- One of the two parallel bars in a section of a lamp's arm. It keeps the end plates parallel and hides the mains cord.
- Datum: the first pivot's centre. The second is 290 mm along the bar.
- Pivots: M4 screws in nylon washers with 5.4 mm barrels, pressed into the bar from both sides. Bar and washer flanges fill 13 mm between plates; each flange is 1.5 mm thick.
- The other bar, 10 mm deep, closes to 10 mm between centres at the end of travel, and the two should meet there as the stop.
- Cord: flat, up to 3.8 x 6.3 mm. It enters and leaves on the side away from the other bar, within 40 mm of each pivot, through snap-in grommets for a 16 x 7.5 mm slot.
- A nylon plug closes each end.
- Load: up to 160 N push or pull along the bar.
- Visible, indoors. 60,000 a year.

The plates and washers leave 10 mm of width, and the stop asks for 10 mm of depth, so a stock 10 x 10 square tube fits both. With a 0.8 mm wall it is 8.4 mm inside, which passes the 6.3 mm cord. Strength isn't the issue: at the pivot holes about 20 mm² of steel is left, so 160 N gives 8 MPa.

I saw S355 tube to 300 mm, 5 mm past each pivot. The 5.3 mm holes go through both walls and are drilled in one jig, which holds the 290 mm pitch. Two slots of 16 x 7.5 are milled in one face, 26 mm in from the pivots; their length lets the cord slant in. Powder coat finishes it, with the pivot holes plugged: a coat of 0.07 mm would close them to 5.16 mm, and the 5.4 mm barrels, meant to grip by 0.1 mm, would be squeezed onto their screws.

The model, in CadQuery:

```python
"""Cord bar."""

import cadquery as cq

BAR = 10
BAR_R = 1
BAR_L = 290
BAR_TAIL = 5
BAR_WALL = 0.8
BARREL_HOLE = 5.3
LINER_D = 7.5
GROMMET_SLOT = (16, LINER_D)
GROMMET_AT = 26
CORD_BAR_HOLES, GROMMETS = [(0, BARREL_HOLE), (BAR_L, BARREL_HOLE)], (GROMMET_AT, BAR_L - GROMMET_AT)
holes = CORD_BAR_HOLES
slots = GROMMETS

tube = (
    cq.Workplane("YZ", origin=(-BAR_TAIL, 0, 0))
    .rect(BAR, BAR)
    .extrude(BAR_L + 2 * BAR_TAIL)
    .edges("|X")
    .fillet(BAR_R)
)
bore = (
    cq.Workplane("YZ", origin=(-BAR_TAIL, 0, 0))
    .rect(BAR - 2 * BAR_WALL, BAR - 2 * BAR_WALL)
    .extrude(BAR_L + 2 * BAR_TAIL)
    .edges("|X")
    .fillet(BAR_R - BAR_WALL)
)
tube = tube.cut(bore)

for x, d in holes:
    tube = tube.cut(cq.Workplane("XZ").center(x, 0).circle(d / 2).extrude(BAR, both=True))

tube = tube.cut(
    cq.Workplane("XY")
    .pushPoints([(x, 0) for x in slots])
    .slot2D(*GROMMET_SLOT)
    .extrude(BAR)
)

result = tube
```
